A robotic mower weighing 92 N rolls on two driven wheels, so 40,000 wheel bodies are needed a year. Measure outward from the tyre's inner side. The soft tyre, 32 mm wide and 190 mm over its studs, is moulded onto this part at 168 mm diameter. A steel axle, 12 mm round with flats 8.5 apart, has its shoulder at 6 mm and its flats up to 17.9; a 16 mm washer and an M8 nut press from outside. A snap-on cover, 146.2 mm across, rests at 19 mm on a 59 mm radius. Its three arms, 9 mm wide at 63 to 65.3 mm radius, hook behind a face at 10 mm. One wheel may carry the whole mower, and the motor can deliver 5 N m, in mud, sun and wet grass.

The hub sets the material: 5 N m on two short flats presses their edges with roughly 37 MPa. Glass-filled PP carries that, moulds in one shot and takes the TPE tyre over it.

A 2.5 mm web joins the hub to an inner ring. Twelve 2 mm ribs behind it carry load from the hub outward, and twelve more tie the rim to the inner ring. This keeps most walls near 2.5 mm, but not all: the visible ring is 4.5 mm thick and the hub up to 5.5 mm beside the bore's flats, so both cool last and can sink or hold voids. Before the mould is cut, the ring's outside must come in from 156 to 152 mm diameter, with the tyre reaching in to meet it, and the hub needs two flats outside, 16 mm apart and beside those of the bore, which leave about 3.7 mm all round.

The hub is 19.6 mm across and 12 mm long, and stands 0.1 mm beyond the axle's flats so that the nut clamps it. Its bore has 0.14 mm of play and a chamfered entry.

A ring of 147 to 156 mm diameter stays visible around the cover. Inside it are a narrow circular seat and three slots through the web for the cover's arms. The mould parts at the rim's inner edge, where the tyre hides the line and the gate.

The model, in build123d:

```python
"""Wheel."""

import math
from build123d import *

THIN = 2.5
DRAFT = 1.0
RIB_DRAFT = 0.6
SLIP = 0.14
WHEEL_W = 32
RIM_R = 84
RING_R = (73.5, 78)
WEB_Z, HUB_Z = 10, (6, 18)
COVER_FLOOR_Z = 21
COVER_FLOOR_R = 63
COVER_T = 2
SNAP_W = 9
SNAP_T = 1.8
AXLE_D = 12
AXLE_FLATS = 8.5


def slope(degrees):
    return math.tan(math.radians(degrees))


def block(x0, x1, y0, y1, z0, z1):
    return Solid.make_box(x1 - x0, y1 - y0, z1 - z0, Plane((x0, y0, z0)))


def peg(x, y, z0, z1, d, draft=RIB_DRAFT):
    """A round of diameter d at z0 that narrows toward z1; it widens with a negative draft."""
    plane = Plane((x, y, z0), x_dir=(1, 0, 0), z_dir=(0, 0, z1 - z0))
    if not draft:
        return Solid.make_cylinder(d / 2, abs(z1 - z0), plane)
    return Solid.make_cone(d / 2, d / 2 - abs(z1 - z0) * slope(draft), abs(z1 - z0), plane)


def outline(corners, grow=0.0, z=0.0):
    """A closed line through corners (x, y, radius), anticlockwise, moved outward by grow."""
    spots = [Vector(c[0], c[1], z) for c in corners]
    runs = []
    for k, spot in enumerate(spots):
        a, b = (spot - spots[k - 1]).normalized(), (spots[(k + 1) % len(spots)] - spot).normalized()
        turn = math.atan2(a.cross(b).Z, a.dot(b))
        tip = spot + Vector(a.Y + b.Y, -a.X - b.X) * (grow / (1 + a.dot(b)))
        radius = corners[k][2] if len(corners[k]) > 2 else 0
        radius = max(radius + grow * math.copysign(1, turn), 0.3) if radius else 0
        back = radius * math.tan(abs(turn) / 2)
        runs.append((tip - a * back, tip + (b - a).normalized() * (radius / math.cos(turn / 2) - radius), tip + b * back, radius))
    edges = []
    for (start, middle, end, radius), following in zip(runs, runs[1:] + runs[:1]):
        edges += [Edge.make_three_point_arc(start, middle, end)] if radius else []
        edges.append(Edge.make_line(end, following[0]))
    return Wire(edges)


def prism(corners, z0, z1, grow=0.0, draft=DRAFT):
    """An outline at z0, drawn to z1 and narrowing by the draft."""
    if not draft:
        return Solid.extrude(Face(outline(corners, grow, z0)), (0, 0, z1 - z0))
    return Solid.make_loft([outline(corners, grow, z0), outline(corners, grow - abs(z1 - z0) * slope(draft), z1)], ruled=True)


def oblong(x0, x1, y0, y1, radius=0):
    return [(x0, y0, radius), (x1, y0, radius), (x1, y1, radius), (x0, y1, radius)]


def spun(profile):
    """A section (radius, z), turned about Z."""
    return Solid.revolve(Face(Wire.make_polygon([(r, 0, z) for r, z in profile])), 360, Axis.Z)


def ring_of(shape, count, start=0.0):
    return [shape.rotate(Axis.Z, start + 360 * k / count) for k in range(count)]


def rib(a, b, z0, z1, thick=1.8, draft=RIB_DRAFT):
    """An upright rib from a to b in plan, thinning toward z1."""
    way = Vector(b) - Vector(a)
    shape = prism(oblong(0, way.length, -thick / 2, thick / 2), z0, z1, draft=draft)
    return Location((*a, 0), math.degrees(math.atan2(way.Y, way.X))) * shape


def centred(width, height, radius=0):
    return oblong(-width / 2, width / 2, -height / 2, height / 2, radius)


def flatted(d, flats, z0, z1, draft=0):
    """A round with two flats, which lie across y."""
    return peg(0, 0, z0, z1, d, draft) & prism(centred(2 * d, flats), z0, z1, draft=draft)


inner, outer = RING_R
lip = 3
with BuildPart() as wheel:
    add(spun([(0, WEB_Z), (inner + 2.1, WEB_Z), (inner + THIN, WHEEL_W - lip - THIN), (RIM_R - 2.8, WHEEL_W - lip - THIN), (RIM_R - THIN, lip), (RIM_R, lip),
              (RIM_R - 0.3, WHEEL_W - lip), (outer, WHEEL_W - lip), (outer - 0.1, WHEEL_W), (outer - 0.8, WHEEL_W + 0.8), (inner + 0.8, WHEEL_W + 0.8),
              (inner, WHEEL_W), (inner - 0.4, WEB_Z + THIN), (0, WEB_Z + THIN)]))
    # Hub, ribs, the cover's seat and the slots for its snaps
    add([peg(0, 0, WEB_Z + 1, z, AXLE_D + 7.6) for z in HUB_Z])
    add(spun([(58, WEB_Z + 1), (60, WEB_Z + 1), (59.9, COVER_FLOOR_Z - COVER_T), (58.1, COVER_FLOOR_Z - COVER_T)]))
    add(ring_of(rib((8, 0), (RIM_R - 1.5, 0), WEB_Z + 1, HUB_Z[0] + 0.5, 2), 12, 15))
    add(ring_of(rib((inner + 1, 0), (RIM_R - 1.5, 0), WHEEL_W - lip - 1, WEB_Z, 2.4), 12, 15))
    add([flatted(AXLE_D + SLIP, AXLE_FLATS + SLIP, *HUB_Z), flatted(AXLE_D + 1.1, AXLE_FLATS + 1.1, HUB_Z[0], HUB_Z[0] + 0.6, 45)], mode=Mode.SUBTRACT)
    add(ring_of(block(COVER_FLOOR_R - 0.1, COVER_FLOOR_R + SNAP_T + 1.2, -SNAP_W / 2 - 0.2, SNAP_W / 2 + 0.2, WEB_Z, WEB_Z + THIN), 3), mode=Mode.SUBTRACT)

result = wheel.part
```
